Each jaw of a bolt cutter rocks on one of these. From the underside of the bolt's head, the stack is a 5 mm strap, an 8 mm jaw and a second 5 mm strap, all with 11 mm bores, and it needs 0.2 mm of side play that tightening cannot remove. The jaw pushes sideways with 35.6 kN and the two straps hold it back. Beyond the stack come a hard washer (8.4 mm bore, 16 mm outside, 1.6 mm thick) and a self-locking M8 nut 8 mm high. Play in the bores should be about 0.1 mm, as it shows up at the cutting edges. The joint is greased, gets wet, and must come apart with open-ended spanners of up to 17 mm. The yearly quantity is 100,000.

A shouldered bolt lets the nut be tight while the joint stays free. The shank is 18.2 mm long, 0.2 mm more than the stack, and the nut clamps the washer on its end. At 10.9 mm in diameter, the shank overlaps the washer's 8.4 mm bore all round and carries 35,600 / (2 × 93.3) = 191 MPa in double shear.

The bolt is cold headed from 42CrMo4, its M8 thread is rolled, and it is hardened and blackened. Heading and hardening scatter the diameter by about as much as the play allowed, so the shank is ground centreless before blackening.

The thread stops one pitch short of the shoulder and leaves a neck at the rolling diameter. With the neck it is 13 mm long, against 9.6 mm for washer and nut. The hexagon is 16 mm across flats.

The part in FreeCAD (millimetres):

```python
"""Pivot bolt."""

import math

import FreeCAD as App
import Part
from FreeCAD import Vector

PIVOT_D = 11
PIN_PLAY = 0.1
SIDE_PLAY = 0.2  # left in the stack when the nut is tight
JAW_T = 8
STRAP_T = 5  # ground on both faces, as it sets the jaws' side play
STACK = JAW_T + SIDE_PLAY + 2 * STRAP_T
PIVOT_BOLT = dict(shank_d=PIVOT_D - PIN_PLAY, shank_l=STACK, thread_d=8, pitch=1.25, thread_l=13, flat_r=0.5, head_af=16, head_h=5.5)
SHOULDER_CHAMFER = 0.2


def rolled_d(d, pitch):
    """The diameter that a thread is rolled from; it stays as a neck behind the thread."""
    return d - 0.65 * pitch


def shoulder_bolt(shank_d, shank_l, thread_d, pitch, thread_l, flat_r, head_af, head_h):
    tip, neck = shank_l + thread_l, rolled_d(thread_d, pitch) / 2

    # The rounded end is tangent to the small flat at the tip
    run = thread_d / 2 - flat_r
    half_angle = math.atan2(pitch, run)
    end_r = run / math.sin(2 * half_angle)
    flat_edge = Vector(flat_r, 0, tip)
    arc_mid = flat_edge + Vector(end_r * math.sin(half_angle), 0, end_r * (math.cos(half_angle) - 1))
    thread_end = Vector(thread_d / 2, 0, tip - pitch)

    flat = Part.LineSegment(Vector(0, 0, tip), flat_edge).toShape()
    rounded_end = Part.Arc(flat_edge, arc_mid, thread_end).toShape()
    outline = Part.makePolygon([
        thread_end,
        Vector(thread_d / 2, 0, shank_l + pitch),
        Vector(neck, 0, shank_l + pitch),
        Vector(neck, 0, shank_l),
        Vector(shank_d / 2 - SHOULDER_CHAMFER, 0, shank_l),
        Vector(shank_d / 2, 0, shank_l - SHOULDER_CHAMFER),
        Vector(shank_d / 2, 0, 0),
        Vector(0.6 * head_af, 0, 0),
        Vector(0.6 * head_af, 0, 0.8 - head_h),
        Vector(head_af / 2, 0, -head_h),
        Vector(0, 0, -head_h),
        Vector(0, 0, tip),
    ])
    profile = Part.Face(Part.Wire([flat, rounded_end] + outline.Edges))
    bolt = profile.revolve(Vector(0, 0, 0), Vector(0, 0, 1), 360)

    corner_r = head_af / 2 / math.cos(math.pi / 6)
    corners = [
        Vector(corner_r * math.cos(i * math.pi / 3), corner_r * math.sin(i * math.pi / 3), -tip)
        for i in range(6)
    ]
    hexagon = Part.Face(Part.makePolygon(corners + corners[:1])).extrude(Vector(0, 0, 2 * tip))
    return bolt.common(hexagon).removeSplitter()


result = shoulder_bolt(**PIVOT_BOLT)
Part.show(result)
```
